Please design the floor of a forklift's frame, 150 a year. The datum is the ground under the middle of the front axle: x right, y forward, z up.

The frame's walls stand on its top face at z = 109.5. Cross walls run at y = −440 to −449.5 and −1,102 to −1,114.7. Side plates end at x = ±365.4 ahead of the front wall. Bearers lie from x = ±340 outward behind it; the right one runs on through the wall and along the side plate's outside to y = −270. Two cross rails, y = −503 to −453 and −1,081 to −1,031, carry the 855 kg battery and pass its weight to the bearers.

A 46 kg pump unit is screwed down with M10 at x = 73 and −255, y = −245 and −405. A 10 kg valve block takes M8 at x = 227, y = −245 and −415. Both reach forward to about y = −229.

Keep 75 mm off the ground, within x = ±514, and behind y = 0, where the mast's foot swings. The front wheels, 457 in diameter with their axis at y = 0, z = 228.5, stand from about x = ±375 outward. Water and grit come from below.

The battery's weight goes through rails and bearers, so this plate only ties the walls together and carries the pump and valve. Flat S355, 9.5 mm thick, does that. It takes full threads for M10 and M8, so no nuts are needed underneath, and its underside stays 100 mm off the ground.

The outline follows what stands on it. It is 940 wide under the battery, then tapers to 755 behind the front wheels, which leaves a 12 mm ledge outside each side plate for the weld. On the right the bearer covers that ledge behind y = −270 and overhangs it, so there the weld runs underneath, along this plate's edge. The front edge at y = −215 lies just ahead of the pump and valve. It clears the tyres by 20 mm, as at this plate's height they reach back only to y = −195.

Between the rails nothing needs support. A window of 600 × 510 with 40 mm corners takes out about 23 kg and lets water drain. The plate is laser-cut with its screw holes, which are then tapped; it has no bends. It is coated after welding, together with the frame.

The model, in FreeCAD:

```python
"""Belly plate. Its underside is drawn at z = 0, which lies 100 above the ground; x and y are the truck's."""

import FreeCAD as App
import Part
from FreeCAD import Vector


def grid(us, vs):
    return [(u, v) for u in us for v in vs]


T10 = 9.53
T13 = 12.7
T25 = 25.4
EDGE_BREAK = 0.3  # on the cut and sawn edges that a hand meets
BELLY_X = 470
AXLE_PLATE_X = 340
REAR_WALL_Y = -1102
REAR_FACE_Y = REAR_WALL_Y - T13
PUMP_AT, PUMP_MOTOR = (49, -325, 222), (200, 280)
PUMP_SCREWS = grid((PUMP_AT[0] + 24, PUMP_AT[0] - PUMP_MOTOR[1] - 24), (PUMP_AT[1] - 80, PUMP_AT[1] + 80))
VALVE_AT = (227, -330)
VALVE_SCREWS = grid([VALVE_AT[0]], (VALVE_AT[1] - 85, VALVE_AT[1] + 85))


def symmetric(half):
    """A whole outline from its right half."""
    return half + [(-x, y) for x, y in reversed(half) if x]


def upright(piece):
    """The edges that run through the plate's thickness."""
    return [e for e in piece.Edges if abs(e.CenterOfMass.z - T10 / 2) < 0.01]


def posts(d, z0, z1, at):
    """Cylinders square to the plate."""
    return [Part.makeCylinder(d / 2, z1 - z0, Vector(u, v, z0)) for u, v in at]


def dress(piece):
    """Breaks the edges round both faces of a plate, but not those of its round holes."""
    edges = [e for e in piece.Edges if abs(e.CenterOfMass.z - T10 / 2) > 1 and len(e.Vertexes) == 2]
    return piece.makeChamfer(EDGE_BREAK, edges)


points = symmetric([(BELLY_X, REAR_FACE_Y), (BELLY_X, -440), (AXLE_PLATE_X + T25 + 12, -330), (AXLE_PLATE_X + T25 + 12, -215)])
outline = Part.makePolygon([Vector(x, y, 0) for x, y in points + points[:1]])
plate = Part.Face(outline).extrude(Vector(0, 0, T10))
plate = plate.makeFillet(10, [e for e in upright(plate) if abs(e.CenterOfMass.y + 215) < 0.01])

window = Part.makeBox(600, 510, T10, Vector(-300, -1030, 0))
window = window.makeFillet(40, upright(window))

plate = plate.cut(window)
plate = plate.cut(posts(10, -1, T10 + 1, PUMP_SCREWS) + posts(8, -1, T10 + 1, VALVE_SCREWS))

result = dress(plate)
Part.show(result)
```
